On the heated roof of a vacuum oven's chamber, two temperature bulbs, one for the thermostat and one for the safety cut-out, must lie side by side in good thermal contact, at up to 240 °C. Each is 4 mm across and 110 long and is slid in blind from the roof's rear edge, 297 behind the cabinet's front face, until it meets a peg of 4 at (39, 96), measured right of the centre line and back from that face. The holder stands on a flat aluminium sheet between heater legs 6.5 across, centred at 27 and 81, and passes under a brace 6.5 above the sheet, whose stud, with a 5.5 flange, stands at (54, 225); M4 studs at (54, 115) and (54, 190) are there to hold it, with washers 12 across, and 500 are needed a year.

The bulbs need heat from the sheet below and a guide for a fitter who can't see them. A hood of 1 mm aluminium 1050 gives both: it conducts well, and heat-conducting paste fills the gaps round the bulbs. Inside it is 8.4 mm wide and 4.1 high, which keeps the two bulbs side by side and close to the sheet. It runs from 100 to 295 mm, so they enter it right at the roof's edge, though they end at 208. At 5.1 mm high it clears the brace by 1.4 mm. A single foot, 20.8 mm wide, takes both studs and their washers, and an 8 mm hole in it clears the brace's stud. The free edge opposite stops 0.3 mm above the sheet, or it could touch first and lift the foot. The blank is laser cut. Its three bends lie too close together for ordinary brake tools and are formed over a mandrel.

CAD program (CadQuery, mm):

```python
"""Phial well. A hood on the upper spreader, which is z = 0. Both phials slide into it from behind, in heat-conducting paste, as far as a peg.
They lie in the middle of the heated roof: it has the floor's power and no load to cool it, so neither wall runs ahead of them"""

import cadquery as cq

SLIP = 0.1
EDGE_BREAK = 0.3
HEATER_PITCH = 54
BRACE_Y = (75, 225)
SPREADER_HOLE = 8
PHIAL_D = 4
WELL_X, WELL_ENDS, WELL_T, WELL_FOOT = 39, (100, 295), 1, 25  # on the roof, beside an inner leg of the heater
WELL_WIDTH, WELL_HEIGHT = 8.4, PHIAL_D + SLIP
WELL_STUDS = [(HEATER_PITCH, y) for y in (115, 190)]

left, right, (front, rear) = WELL_X - WELL_WIDTH / 2, WELL_X + WELL_WIDTH / 2, WELL_ENDS

# The section of a sheet with square bends
near = [(left, EDGE_BREAK), (left, WELL_HEIGHT), (right, WELL_HEIGHT), (right, 0), (WELL_X + WELL_FOOT, 0)]
far = [
    (left - WELL_T, EDGE_BREAK),
    (left - WELL_T, WELL_HEIGHT + WELL_T),
    (right + WELL_T, WELL_HEIGHT + WELL_T),
    (right + WELL_T, WELL_T),
    (WELL_X + WELL_FOOT, WELL_T),
]
well = (
    cq.Workplane("XZ", origin=(0, front, 0))
    .polyline(near + far[::-1])
    .close()
    .extrude(front - rear)
)

# Each bend has the radius WELL_T inside and twice that outside
inside = [near[1], near[2], far[3]]
outside = [far[1], far[2], near[3]]
for corners, radius in ((inside, WELL_T), (outside, 2 * WELL_T)):
    for x, z in corners:
        middle = (x, (front + rear) / 2, z)
        well = well.edges(cq.selectors.NearestToPointSelector(middle)).fillet(radius)

studs = cq.Workplane("XY").pushPoints(WELL_STUDS).circle(5 / 2).extrude(WELL_T)
brace = cq.Workplane("XY").center(HEATER_PITCH, BRACE_Y[1]).circle(SPREADER_HOLE / 2).extrude(WELL_T)

result = well.cut(studs).cut(brace)
```
